- Job: ties the foot of a 1.7 t industrial robot to a concrete floor.
- Datum: the robot's vertical axis; x points to the rear.
- Foot: eight M24 studs on an 800 mm circle, 7.5° either side of each diagonal. Two 12 mm locating pins on the same circle at 45° and 225°.
- The foot covers x = −414 to 460 and y = ±382. Behind that, a cable box of the same width overhangs the plate's rear edge.
- A 494 mm round cover is fitted from below, on the axis, after the robot stands on the plate.
- Load: a tilting moment of 50 kN·m in any direction.
- Floor: M16 bonded anchors, at most 25 kN each, drilled with the robot in place.
- Room: 1,100 × 1,100 mm.
- 400 a year, indoors, with coolant about.

The plate turns eight heavy stud loads into pulls that concrete can hold. I flame-cut it from 40 mm S235, then drill, tap and paint it. Nothing needs a closer outline than the torch gives.

Anchors must stand outside the foot to be drilled in place, and the rear edge is covered. So 14 of them follow the front and both sides, in 20 mm holes. An 18 mm hole would be too tight: an M16 bonded anchor needs an 18 mm masonry bit, whose tip is up to 0.5 mm wider than that and wouldn't pass through the plate. The outermost one sees 50 kN·m × 459 mm / 1.24 million mm² = 18.5 kN when the load tilts straight ahead, and 21 kN at the worst slant.

The 40 mm thickness gives the M24 studs 36 mm of thread, one and a half diameters, in soft steel. The pins stand 20 mm deep in reamed holes.

A 500 mm opening passes the round cover with 3 mm all round. The outline, 1,000 × 970 mm, cuts the front corners away where no anchor stands. The plate weighs about 220 kg.

The model, in OpenSCAD:

```openscad
// Floor plate.

$fn = 96;

PLATE_T = 40;
DRILL_POINT = 118;
eps = 1;

function polar(r, angle) = [r * cos(angle), r * sin(angle)];

// Points above the first axis, and their mirror images below it.
function both_sides(points) =
    concat(points, [for (i = [len(points) - 1:-1:0]) [points[i].x, -points[i].y]]);

function tip(d) = d / 2 / tan(DRILL_POINT / 2);

PLATE_OUTLINE = both_sides([[-500, 110], [-470, 270], [-380, 410], [-233, 485], [413, 485], [500, 408]]);
PLATE_CORNER_R = 20;
PLATE_HOLE = 500;

ANCHORS = both_sides([[-460, 85], [-415, 265], [-276, 425], [-92, 448], [74, 448], [221, 448], [377, 440]]);
ANCHOR_HOLE = 20;  // pass the anchors' 18 mm masonry bit

FOOT_BOLTS = [for (quarter = [0, 90, 180, 270], angle = [37.5, 52.5]) polar(400, quarter + angle)];
FOOT_BOLT_D = 24;

FOOT_PIN_ANGLE = 45;
FOOT_PINS = [for (k = [0, 1]) polar(400, FOOT_PIN_ANGLE + 180 * k)];
FOOT_PIN_D = 12;
FOOT_PIN_CORE = 11.8;  // a stock drill
FOOT_PIN_DEPTH = 20;
FOOT_PIN_DRILLED = FOOT_PIN_DEPTH + 0.5;

module holes(places, d) {
    for (p = places) translate(p) circle(d = d);
}

// A reamed hole, down from z = 0, with the drill's point below it.
module stepped_hole(d, depth, core, drilled) {
    rotate_extrude()
        polygon([
            [0, eps], [d / 2, eps], [d / 2, -depth], [core / 2, -depth],
            [core / 2, -drilled], [0, -drilled - tip(core)]
        ]);
}

module floor_plate() {
    difference() {
        linear_extrude(PLATE_T)
            difference() {
                offset(r = PLATE_CORNER_R) offset(delta = -PLATE_CORNER_R)
                    polygon(PLATE_OUTLINE);
                circle(d = PLATE_HOLE, $fn = 360);
                holes(ANCHORS, ANCHOR_HOLE);
                holes(FOOT_BOLTS, FOOT_BOLT_D);
            }
        for (p = FOOT_PINS)
            translate([p.x, p.y, PLATE_T])
                stepped_hole(FOOT_PIN_D, FOOT_PIN_DEPTH, FOOT_PIN_CORE, FOOT_PIN_DRILLED);
    }
}

floor_plate();
```
